This is the base of an upright 25 kg vacuum pump; heights count from its underside. At 35 mm it carries the pump's body (bore 170, foot 226 across) and, inside that, the motor housing, with a 115.9 mm flange and a 77 mm opening. On the axis sits the lower shaft bearing, 37 × 9, lower face at 20 mm, its outer ring floating on a 2.5 mm rubber ring with 0.15 mm of end play. An oil cup with a 76 mm lip seals against the underside. Inside the cup's 68 mm bore, a retainer 55 mm across holds the bearing up, with four M3 screws on a 47 mm circle; a guard round the cup holds it with four M5 on 96 mm. Six M6 screws on a 194 mm circle pass up through the base into the body, and four M6 on 102 mm hold the housing down.

Oil inside the housing must reach the cup through the bearing; oil outside it must return. A syringe at the side must reach a tube in the cup, 27 and 14 mm off the axes. Up to 750 W must go into 1 L/min of water through two G1/4 fittings. Four legs stand on a 194 mm circle. Inside is fore-vacuum. We need 400 yearly.

One turned disc of 6061 can be the vacuum wall, bearing seat and cooler together, because aluminium carries the motor's heat straight to the water. The 169.9 mm spigot centres the body.

The floor inside the housing is a funnel, falling 4 mm to a 32 mm throat, so all that oil goes through the bearing. Two 4 mm drains, slanted 42°, return what collects outside. The bearing's shoulder lies at 29.15 mm, which leaves the 0.15 mm of play over a 9 mm ring, and the damping groove is 41.3 mm across, a squeeze of 14%.

Water runs in two straight 8 mm drillings joined by a plugged third, since straight holes need no core or cover. At 1 L/min, 750 W warms it by 11 K. A 5 mm way leads from the M10 × 1 oil port to the tube's hole. The part is anodised, with threads and seats masked.

CAD program (build123d, mm):

```python
"""Chassis."""

from collections import namedtuple
from build123d import *

Thread = namedtuple("Thread", "d pitch core clear depth")
M3 = Thread(3, 0.5, 2.5, 3.4, 7)
M5 = Thread(5, 0.8, 4.2, 5.5, 11)
M6, M8 = Thread(6, 1, 5, 6.6, 14), Thread(8, 1.25, 6.8, 9, 15)
G1_4, M10X1 = Thread(13.16, 1.337, 11.8, 20, 10), Thread(10, 1, 9, 15, 11)
RUN_OUT = 2  # pitches of drilled hole under a thread
WIDE_FIT = 0.12
TUBE_GRIP = 0.03
LEG_PCD = 194
BODY_D, WAIST_D, CHASSIS_H, SPIGOT_H = 236, 226, 35, 4
CHASSIS_PCD, CHASSIS_CBORE_D, CHASSIS_CBORE_H = 194, 11, 7
WATER_Y, WATER_Z, WATER_SEAT = 52, 17, -86
WATER_D, WATER_CROSS, PLUG_SEAT = 8, 58, 98
DRAIN_D, DRAIN_PCD, DRAIN_SLANT, DRAIN_L, FUNNEL_H = 4, 62, 42, 60, 4
OIL_SEAT, OIL_WAY, DIP_X, DIP_Y = -111, 5, -27, 14
DIP_D = 4
DIP_CORE = 3.7
DIP_SUNK = 10
BODY_BORE = 170
BEARING_D = 37
BEARING_W = 9
BEARING_SEAT = 37.2
BEARING_SHOULDER = 32
LOWER_BEARING = 20
END_PLAY = 0.15  # over the lower outer ring, so that it floats on its damping ring
DAMPER_D = 41.3
DAMPER_W = 3.15
MOTOR_D = 76
HOUSING_FLANGE = 116
HOUSING_PCD = 102
RETAINER_PCD = 47
GUARD_PCD = 96
DOWN = (Align.CENTER, Align.CENTER, Align.MAX)
FLIP = Rot(180, 0, 0)


def circle(pcd, count, start=0, z=0, under=False):
    """Places on a bolt circle; their z points out of the face."""
    return [Pos(0, 0, z) * place * (FLIP if under else Location()) for place in PolarLocations(pcd / 2, count, start).local_locations]


def damper_groove(bearing):
    return DAMPER_D, bearing + (BEARING_W - DAMPER_W) / 2, bearing + (BEARING_W + DAMPER_W) / 2


LEG_HOLES = circle(LEG_PCD, 4, 45, under=True)
CHASSIS_HOLES = circle(CHASSIS_PCD, 6, under=True)
GUARD_HOLES = circle(GUARD_PCD, 4, 30, under=True)
RETAINER_HOLES = circle(RETAINER_PCD, 4, 45, under=True)
HOUSING_HOLES = circle(HOUSING_PCD, 4, 45, CHASSIS_H)
DRAINS = [place * Rot(0, DRAIN_SLANT, 0) * Pos(0, 0, -DRAIN_D) * FLIP for place in circle(DRAIN_PCD, 2, 20)]
OIL_PORT, DIP_HOLE = Pos(OIL_SEAT, DIP_Y, WATER_Z) * Rot(0, -90, 0), Pos(DIP_X, DIP_Y) * FLIP
WATER_PORTS = [Pos(WATER_SEAT, y, WATER_Z) * Rot(0, -90, 0) for y in (-WATER_Y, WATER_Y)]
WATER_PLUG = Pos(WATER_CROSS, PLUG_SEAT, WATER_Z) * Rot(-90, 0, 0)


def section(*corners):
    """Half section through corners (diameter, z); a third number is a chamfer or, if negative, a radius."""
    with BuildSketch(Plane.XZ) as sketch:
        Polygon(*[(d / 2, z) for d, z, *_ in corners], align=None)
        for d, z, size in (corner for corner in corners if len(corner) == 3):
            (chamfer if size > 0 else fillet)(sketch.vertices().sort_by_distance((d / 2, z, 0))[0], abs(size))
    return sketch.sketch


def ring(d0, d1, z0, z1):
    bore, outside = sorted((d0, d1))
    return section((bore, z0), (outside, z0), (outside, z1), (bore, z1))


def drilled(places, d, depth):
    with Locations(*places):
        Cylinder(d / 2, depth, align=DOWN, mode=Mode.SUBTRACT)


def through(places, d):
    with Locations(*[(place.position.X, place.position.Y) for place in places]):
        Hole(d / 2)


def tapped(places, thread):
    drilled(places, thread.d, thread.depth)
    drilled(places, thread.core, thread.depth + RUN_OUT * thread.pitch)


def chassis_blank():
    """Its floor is a funnel, which leads all the oil that comes down the housing through the lower bearing."""
    top, seat = CHASSIS_H + SPIGOT_H, LOWER_BEARING + BEARING_W + END_PLAY
    with BuildPart() as blank:
        revolve(section((BEARING_SEAT, 0, 0.5), (BODY_D, 0, 0.5), (BODY_D, CHASSIS_H, (BODY_D - WAIST_D) / 2),
                        (BODY_BORE - WIDE_FIT, CHASSIS_H), (BODY_BORE - WIDE_FIT, top, 0.5), (BODY_BORE - 4, top), (HOUSING_FLANGE, top - 1, 0.5),
                        (HOUSING_FLANGE, CHASSIS_H), (MOTOR_D + 1, CHASSIS_H), (BEARING_SHOULDER, CHASSIS_H - FUNNEL_H),
                        (BEARING_SHOULDER, seat), (BEARING_SEAT, seat)))
        revolve(ring(BEARING_D, *damper_groove(LOWER_BEARING)), mode=Mode.SUBTRACT)
    return blank.part


with BuildPart() as chassis:
    add(chassis_blank())
    through(CHASSIS_HOLES, M6.clear)
    drilled(CHASSIS_HOLES, CHASSIS_CBORE_D, CHASSIS_CBORE_H)
    drilled(DRAINS, DRAIN_D, DRAIN_L)  # from the floor outside the housing back to the cup
    for holes, thread in (LEG_HOLES, M8), (HOUSING_HOLES, M6), (GUARD_HOLES, M5), (RETAINER_HOLES, M3):
        tapped(holes, thread)
    # Water loop: two long ways, joined by a plugged cross way
    for ports, thread, length in (WATER_PORTS, G1_4, WATER_CROSS - WATER_SEAT), ([WATER_PLUG], M10X1, PLUG_SEAT + WATER_Y):
        drilled([port * FLIP for port in ports], thread.clear, BODY_D / 4)
        tapped(ports, thread)
        drilled(ports, WATER_D, length + WATER_D)
    # Oil port: a syringe fills and empties the cup through the dip tube while the pump stands
    drilled([OIL_PORT * FLIP], M10X1.clear, BODY_D / 4)
    tapped([OIL_PORT], M10X1)
    drilled([OIL_PORT], OIL_WAY, DIP_X - OIL_SEAT + OIL_WAY / 2)
    drilled([DIP_HOLE], DIP_D - TUBE_GRIP, DIP_SUNK)
    drilled([DIP_HOLE], DIP_CORE, WATER_Z)

result = chassis.part
```
